- Long base member of a wheeled steel workbench, one at the front and one at the rear. It carries the uprights and passes their load to the wheels.
- Datum: the member's middle, x along it.
- Five uprights stand on it at x = 0, ±540 and ±1,080 mm. Each is 40 mm along x and 60 mm across.
- Cross members, 40 mm wide and 20 mm high, meet its inner side at the same places, tops level.
- Wheel pads, 110 x 90 mm, sit underneath at x = ±1,040 mm (front) or ±1,015 mm (rear), centred 20 mm inboard of the uprights' centre line. A swivelling wheel can bear another 25 mm inboard.
- End panels close both ends at x = ±1,100 mm.
- Load: 6,000 N up at a wheel, when uneven ground lifts another. Half of it crosses the 500 mm clear end bay as shear in this member.
- Height: 60 mm at most; the bench's floor will lie on top.
- Damp garage; 3,000 a year.

A closed section suits this piece, because the wheels push up as much as 45 mm off its centre line and try to twist it. I take stock S355 tube, 60 x 40 x 2 mm, sawn square to 2,200 mm. Its 60 mm width matches the uprights, so their walls line up for welding, and its 40 mm height leaves room to spare.

In the end bay, 3,000 N x 250 mm over a section modulus of about 5,000 mm³ gives 150 MPa. The twist of 6,000 N x 45 mm = 270 N m adds about 31 MPa of shear. S355 takes both with room to spare.

The end panels shut the tube, so a 4 mm hole in the middle of the underside lets hot air out during welding and in the powder oven. Nothing else is cut into it. Front and rear are the same piece, since the pads are welded on wherever each side needs them.

CAD program (CadQuery, mm):

```python
"""Bottom rail."""

import cadquery as cq

FACE, DEEP, WALL, TUBE_R = 40, 60, 2, 3                    # tube 60 x 40 x 2
BAY = 500
LENGTH = 4 * BAY + 5 * FACE
VENT = 4

bore = (
    cq.Workplane("XY")
    .box(LENGTH, DEEP - 2 * WALL, FACE - 2 * WALL)
    .edges("|X")
    .fillet(TUBE_R - WALL)
)
vent = (
    cq.Workplane("XY", origin=(0, 0, -FACE / 2))
    .circle(VENT / 2)
    .extrude(2 * WALL)
)

rail = (
    cq.Workplane("XY")
    .box(LENGTH, DEEP, FACE)
    .edges("|X")
    .fillet(TUBE_R)
    .cut(bore)
    .cut(vent)
)

result = rail
```
